This block holds and tempers microtubes in a shaker. Datum: its vertical axis and the top of a 40 x 40 mm Peltier module that it rests on.

- Twenty 0.5 ml tubes: body 7.9, rim 10, length 30, cone 12.5 long from 7.6 to 3.3 mm.
- Twelve 1.5 ml tubes: 10.8, 13, 39, cone 18 long from 10.5 to 4.2 mm.
- Tubes drop in and lift out freely.
- A 50 W foil heater, bonded round the module, must bring it from 25 to 95 °C in 20 minutes.
- M3 screws from below at (±27, ±17), 220 N each.
- Sensor probe, 3 x 10 mm, from below at (-27, 0).
- The cover round it is 96 x 83 mm inside at the top; a 3 mm sponge seal fills the gap from 27.5 mm up. The cover's lip starts at 30.5 mm and leaves 93 x 81 mm open.
- Spills and dew must stay on top and wipe off with ethanol.
- 2,000 a year.

Fast heating asks for a good conductor and little of it: aluminium, milled from plate in two set-ups and anodised black.

Small and large wells alternate at 27 x 17 mm pitch, which fits all 32 into 92 x 79 mm and squeezes the seal to 2.1 mm. Bores of 8.1 and 11.1 mm let tubes drop in. Each tube bears on a matching cone, and its tip hangs 0.3 mm above the floor, so the cone always touches.

From below, flutes and bays remove about 75 g between the outer wells and leave walls of at least 1.25 mm. They stop 3 mm under the top, which stays closed against spills and backs the seal. The block then weighs 0.37 kg, and 50 W heats it by 9 °C a minute before losses.

Rims 1 mm high keep liquid out of the wells. A 40 mm square pedestal, 2 mm high, meets the module and leaves room for the heater round it.

The part in CadQuery (millimetres):

```python
"""Well block. The module's top lies at z = 101."""

import math
import cadquery as cq

FLANGE_Z = 100
TOWER_Z = 133.5
COVER_WALL = 3
LIP_T = 2
LIP_GAP = 0.5
BLOCK, BLOCK_R, RIM_Z, RIM_W, RIM_EDGE, LEAD_IN = (92, 79), 2, 132, 1.15, 0.4, 0.5
BLOCK_TOP = TOWER_Z - LIP_T - LIP_GAP
COLUMN, ROW = 27, 17
SMALL_WELLS = [(a * COLUMN, b * ROW) for a in (-1.5, -0.5, 0.5, 1.5) for b in (-2, -1, 0, 1, 2)]
LARGE_WELLS = [(a * COLUMN, b * ROW) for a in (-1, 0, 1) for b in (-1.5, -0.5, 0.5, 1.5)]
SMALL_TUBE = (7.9, 10, 30, 12.5, 7.6, 3.3)  # tube 0.5
LARGE_TUBE = (10.8, 13, 39, 18, 10.5, 4.2)  # tube 1.5
SMALL_WELL = (8.1, 23, 4.8, SMALL_TUBE)  # tube 0.5 hole, no deeper than the ball mill reaches
LARGE_WELL = (11.1, 27, 5.6, LARGE_TUBE)  # tube 1.5 hole
TIP_GAP, TIP_R = 0.3, 2.33
WELLS = [(SMALL_WELLS, SMALL_WELL), (LARGE_WELLS, LARGE_WELL)]
PELTIER = 40
PELTIER_T = 4
PEDESTAL_H = 2
SINK_TOP = FLANGE_Z - COVER_WALL
PEDESTAL_Z = SINK_TOP + PELTIER_T
BLOCK_Z = PEDESTAL_Z + PEDESTAL_H
CORE, FLUTE_W, BAY_W, FLUTE_TOP, STEP_Z = (68, 65), 6.35, 16, BLOCK_TOP - 3, BLOCK_Z + 4
FLUTES_Y, BAYS_X = sorted({y for _, y in LARGE_WELLS}), sorted({x for x, _ in LARGE_WELLS})
STACK_SCREWS = [(a * COLUMN, b * ROW) for a in (-1, 1) for b in (-1, 1)]
SENSOR_Y = 0
SENSOR_AT, SENSOR_D, SENSOR_L = (-COLUMN, SENSOR_Y), 3, 10
M3_HOLE = (0.5, 6.5, 8)


def tan(degrees):
    return math.tan(math.radians(degrees))


def at(points, z, piece):
    """Copies of a piece at the points, at height z."""
    shape = piece.val()
    return cq.Workplane(origin=(0, 0, z)).pushPoints(points).eachpoint(lambda loc: shape.moved(loc))


def turned(outline):
    """A round piece from its (radius, z) outline."""
    return cq.Workplane("XZ").polyline(outline).close().revolve(360, (0, 0, 0), (0, 1, 0))


def drilled(d, depth):
    """The room of a blind hole that runs up from z = 0, with its drill point."""
    return turned([(0, 0), (d / 2, 0), (d / 2, depth), (0, depth + d / 2 * tan(31))])


def well_depths(bore, seat_depth, neck, tube_sizes):
    """How far under a well's rim its cone begins and ends, and its floor lies."""
    *_, cone, waist, tip = tube_sizes
    return *(seat_depth - cone * (d - tip) / (waist - tip) for d in (bore, neck)), seat_depth + TIP_GAP


def well(bore, seat_depth, neck, tube_sizes):
    """The room of one well, with z = 0 at its rim. The tube sits on its cone, and its tip hangs free."""
    r, (straight, cone_end, depth) = bore / 2, well_depths(bore, seat_depth, neck, tube_sizes)
    return (
        cq.Workplane("XZ")
        .moveTo(0, 0)
        .lineTo(0, -depth)
        .lineTo(neck / 2 - TIP_R, -depth)
        .tangentArcPoint((neck / 2, -depth + TIP_R), relative=False)
        .lineTo(neck / 2, -cone_end)
        .lineTo(r, -straight)
        .lineTo(r, -LEAD_IN)
        .lineTo(r + LEAD_IN, 0)
        .close()
        .revolve(360, (0, 0, 0), (0, 1, 0))
    )


block = (
    cq.Workplane(origin=(0, 0, STEP_Z))
    .rect(*BLOCK)
    .extrude(BLOCK_TOP - STEP_Z)
    .edges("|Z")
    .fillet(BLOCK_R)
)
core = cq.Workplane(origin=(0, 0, BLOCK_Z)).box(CORE[0], BLOCK[1], STEP_Z - BLOCK_Z, centered=(True, True, False))
pedestal = cq.Workplane(origin=(0, 0, PEDESTAL_Z)).box(PELTIER, PELTIER, PEDESTAL_H, centered=(True, True, False))
block = block.union(core).union(pedestal)

flutes = (
    cq.Workplane(origin=(0, 0, BLOCK_Z))
    .pushPoints([(s * (CORE[0] + BAY_W) / 2, y) for y in FLUTES_Y for s in (-1, 1)])
    .slot2D(BAY_W, FLUTE_W)
    .extrude(FLUTE_TOP - BLOCK_Z)
)
bays = (
    cq.Workplane(origin=(0, 0, BLOCK_Z))
    .pushPoints([(x, s * (CORE[1] + BAY_W) / 2) for x in BAYS_X for s in (-1, 1)])
    .rect(BAY_W, BAY_W)
    .extrude(FLUTE_TOP - BLOCK_Z)
    .edges("|Z")
    .fillet(FLUTE_W / 2)
)
block = block.cut(flutes).cut(bays)

for places, sizes in WELLS:
    r, foot = sizes[0] / 2 + RIM_W, BLOCK_TOP - RIM_Z
    rim = turned([(0, foot), (r, foot), (r, -RIM_EDGE), (r - RIM_EDGE, 0), (0, 0)])
    block = block.union(at(places, RIM_Z, rim)).cut(at(places, RIM_Z, well(*sizes)))

pitch, thread, depth = M3_HOLE
threads = cq.Workplane(origin=(0, 0, BLOCK_Z)).pushPoints(STACK_SCREWS).circle(3 / 2).extrude(thread)
block = block.cut(at(STACK_SCREWS, BLOCK_Z, drilled(3 - pitch, depth))).cut(threads)
block = block.cut(at([SENSOR_AT], BLOCK_Z, drilled(SENSOR_D + 0.1, SENSOR_L + 0.5)))

result = block
```
